Air ports must reach the customer clean. We need a cover for a G1/4 port that is pushed in by hand at the end of assembly, stays in during transport, and is pulled out without tools before use. It sees no pressure.

The port's thread is 13.16 mm across at its roots and 11.8 mm at its crests, 11 mm deep, with a countersink of 14 mm at the mouth. Round it there is flat painted metal to a diameter of 23 mm. The plug may stand out by up to 3 mm, and mustn't scratch the thread or shed chips into it. Each cylinder has two ports; at 10,000 cylinders that makes 20,000 plugs a year.

Soft LDPE can grip a thread without harming it, and injection moulding suits a thin hollow shape.

The shank is 10.9 mm at the flange and tapers to about 10.4 mm, so it enters the 11.8 mm crests freely. Six ribs, 1 mm wide, do the holding. They reach a diameter of 12.3 mm, so the thread's crests bite 0.25 mm into each. Ribs give way under hand force, where a full ring of the same size would have to be squeezed all round.

The shank is 7 mm long. It is hollow, open to the outside and closed at its inner end, with walls of about 1.2 mm that cool evenly. The flange rests on the metal out to a diameter of 15.5 mm, and so covers the 14 mm countersink. To pull the plug, a fingernail has to lift it at the rim. A flat flange would leave no gap for the nail, so outside 15.5 mm its underside steps up by 0.8 mm, to a lip 20 mm across, inside the flat 23 mm. The upper face steps up with it, which keeps the flange 1.2 mm thick like the other walls; a solid one would be 2 mm thick and cool more slowly. The plug stands out by 2 mm of the 3 mm allowed. The mould parts under the lip, and shank and ribs have draft.

CAD program (CadQuery, mm):

```python
"""Dust plug. A hollow push-in plug; the crests of the port's thread bite into its soft ribs."""

from math import radians, tan
import cadquery as cq

SIDE_DRAFT = 0.6
CORE_DRAFT = 2
PORT_DRILL = 11.8
PLUG_FLANGE_D, PLUG_WALL, PLUG_BORE, PLUG_EDGE = 15.5, 1.2, 8.5, 0.5
PLUG_LIP_D, PLUG_LIFT = 20, 0.8  # the flange's raised lip, and the gap under it for a fingernail
PLUG_L, PLUG_RIBS, PLUG_RIB_W, PLUG_RIB_H, PLUG_BITE = 7, 6, 1, 1.6, 0.25


def slope(angle):
    return tan(radians(angle))


def turned(*points):
    """A half section through (radius, z) points, revolved about z."""
    return cq.Workplane("XZ").polyline(points).close().revolve(360, (0, 0, 0), (0, 1, 0))


bore, shank, lean = PLUG_BORE / 2, PLUG_BORE / 2 + PLUG_WALL, PLUG_L * slope(CORE_DRAFT)
seat, lip, top = PLUG_FLANGE_D / 2, PLUG_LIP_D / 2, PLUG_LIFT + PLUG_WALL

# Both faces of the flange step up to the lip, so that its wall stays even
plug = turned((0, -PLUG_L), (shank - lean, -PLUG_L), (shank, 0), (seat, 0), (seat, PLUG_LIFT), (lip, PLUG_LIFT), (lip, top),
              (seat - PLUG_WALL, top), (seat - PLUG_WALL, PLUG_WALL), (0, PLUG_WALL))

# The ribs reach PLUG_BITE beyond the crests of the port's thread, which are PORT_DRILL across
ribs = (
    cq.Workplane("XY")
    .polarArray(PORT_DRILL / 2 + PLUG_BITE - PLUG_RIB_H / 2, 180 / PLUG_RIBS, 360, PLUG_RIBS)
    .slot2D(PLUG_RIB_H, PLUG_RIB_W)
    .extrude(PLUG_WALL - PLUG_L, taper=SIDE_DRAFT)
)
core = turned((0, PLUG_WALL), (bore, PLUG_WALL), (bore - lean, PLUG_WALL - PLUG_L), (0, PLUG_WALL - PLUG_L))
plug = plug.union(ribs).cut(core)

# The rim and the floor of the bore, then the outer edge of the lip
plug = plug.edges("%CIRCLE").filter(lambda e: bore - lean - 0.01 < e.radius() < bore + 0.01).fillet(PLUG_EDGE)
plug = plug.faces(">Z").edges(cq.selectors.RadiusNthSelector(-1)).fillet(PLUG_EDGE)

result = plug
```
